A small motor of 18 g sits in an open cradle and has to stay pressed forward against its seat when the robot car is knocked or dropped. Please design what holds it. Measure from the motor's rear face, forwards.

The cradle has two outer flats, 8.8 mm either side of the motor's axis. On each stands a hook 3 mm wide, 4.2 long and 2.3 high, ramped at the rear, whose catching face is 21.1 mm forward. A step in the housing begins 25 mm forward, and on one side, once the gearmotor is bolted into the car's frame, a wall leaves only 1.2 mm above the flat, with a slot for the hook. A boss 9.6 mm across stands 2 mm out of the motor's rear face. The holes of two solder tabs, 6.2 mm off the middle line, must stay free. It goes on and off by hand, without tools. 60,000 a year.

The holder must pull all the time and still come off by hand, which asks for something elastic. A U-shaped strap of soft TPU does both in one moulding.

It is 1 mm thick, to pass under the wall with 0.2 mm to spare. There is no room there to lift it over the hook, so it goes on before the gearmotor is bolted into the frame, and comes off by hand only when the gearmotor is out again. A window of 5.5 x 3.4 mm in each leg drops over the hook. The window's front edge lies 16.6 mm from the motor's face, 4.5 mm short of the hook, so the fitted strap stays stretched. A band of 3.7 mm remains beyond the window and ends 20.3 mm forward, or 24.8 mm once the strap is stretched, 0.2 mm clear of the step.

The legs are 10.5 mm wide, so their edges run 5.25 mm off the middle line and leave the solder holes open. Behind the motor the strap widens to a pad of 16.4 mm, with a 10.2 mm eye round the boss, which keeps it centred.

A drop sets the 4.5 mm. A strap only 0.5 mm short would be stretched by 2.4 %. Soft TPU of about 25 MPa then pulls with 0.6 MPa, or 13 N over the two legs' 21 mm², and creep takes about half. The 6 N left would hold the motor against some 35 times its weight of 0.18 N, but a fall onto a hard floor easily brings 100 times, or 18 N. Even the 6 N would not be sure: the legs stand 1.25 mm outside the motor's flats, so a taut strap cuts its corners, which takes up to 0.6 mm a leg, more than those 0.5 mm.

Of the 4.5 mm, the corners leave 3.9 mm of stretch a side. It is shared by 13.3 mm of leg 10.5 mm wide, 5.5 mm beside the window with 7.1 mm of width, 6.3 mm of pad beside the eye with about 8 mm, and the band, which the hook holds only in its middle, so that it shears and bends there and counts for about 1.2 more. At 1 mm thick they pull with 25 x 3.9/(1.3 + 0.8 + 0.8 + 1.2) = 24 N a side, which a hand can still stretch. Of the 48 N from both sides creep leaves 24 N, a third more than the drop's 18 N. With 3.5 mm it would leave 17 N, just too little.

CAD program (OpenSCAD, mm):

```openscad
// Motor strap: x runs forwards, with the motor's rear face at x = -51.6 and its axis on y = z = 0.

$fn = 96;

CASE_OUT = 10;
CASE_IN = 8.8;
CASE_FRONT = -26.5;
HOOK_FACE = -30.5;
STRAP_T = 1;
STRAP_W = 10.5;
STRAP_R = 2.5;
STRAP_END = -31.3;
STRAP_END_R = 3;
STRAP_PAD_D = 16.4;
STRAP_EYE = 10.2;
STRAP_WINDOW = [5.5, 3.4];
STRAP_STRETCH = 4.5;  // it is this much shorter than its hooks need, and so pulls the motor home; drawn slack
CAN_L = 20;
CAP_L = 5;
MOTOR_X = CASE_FRONT - 0.1;
STRAP_X = MOTOR_X - CAN_L - CAP_L;

flat = CASE_IN - STRAP_R;
eps = 0.5;

module rounded_rect(size, r) {
    offset(r = r)
        square([size[0] - 2 * r, size[1] - 2 * r], center = true);
}

// The strap's middle, which bears on the motor's end cap, in y and z.
module strap_pad() {
    bulge = (STRAP_PAD_D - STRAP_W) / 2;
    r = (flat * flat + bulge * bulge) / (2 * bulge);
    a = asin(flat / r);
    steps = 32;
    polygon([
        for (s = [1, -1], i = [0 : steps])
            let (t = a * (2 * i / steps - 1))
            [s * (STRAP_PAD_D / 2 - r + r * cos(t)), s * r * sin(t)]
    ]);
}

// The strap's loop, in x and z.
module strap_loop() {
    translate([STRAP_X / 2, 0])
        difference() {
            rounded_rect([2 * STRAP_T - STRAP_X, 2 * (CASE_IN + STRAP_T)], STRAP_R + STRAP_T);
            rounded_rect([-STRAP_X, 2 * CASE_IN], STRAP_R);
        }
}

// The strap's outline from above, with the windows for the hooks.
module strap_plan() {
    difference() {
        translate([STRAP_X, 0])
            rounded_rect([2 * (STRAP_END - STRAP_X), STRAP_W], STRAP_END_R);
        translate([HOOK_FACE - STRAP_STRETCH - STRAP_WINDOW[0] / 2, 0])
            square(STRAP_WINDOW, center = true);
    }
}

difference() {
    union() {
        intersection() {
            rotate([90, 0, 0])
                linear_extrude(STRAP_W + 2 * eps, center = true)
                    strap_loop();
            linear_extrude(2 * CASE_OUT, center = true)
                strap_plan();
        }
        translate([STRAP_X - STRAP_T, 0, 0])
            rotate([90, 0, 90])
                linear_extrude(STRAP_T)
                    strap_pad();
    }
    translate([STRAP_X, 0, 0])
        rotate([0, 90, 0])
            cylinder(h = flat, d = STRAP_EYE, center = true);
}
```
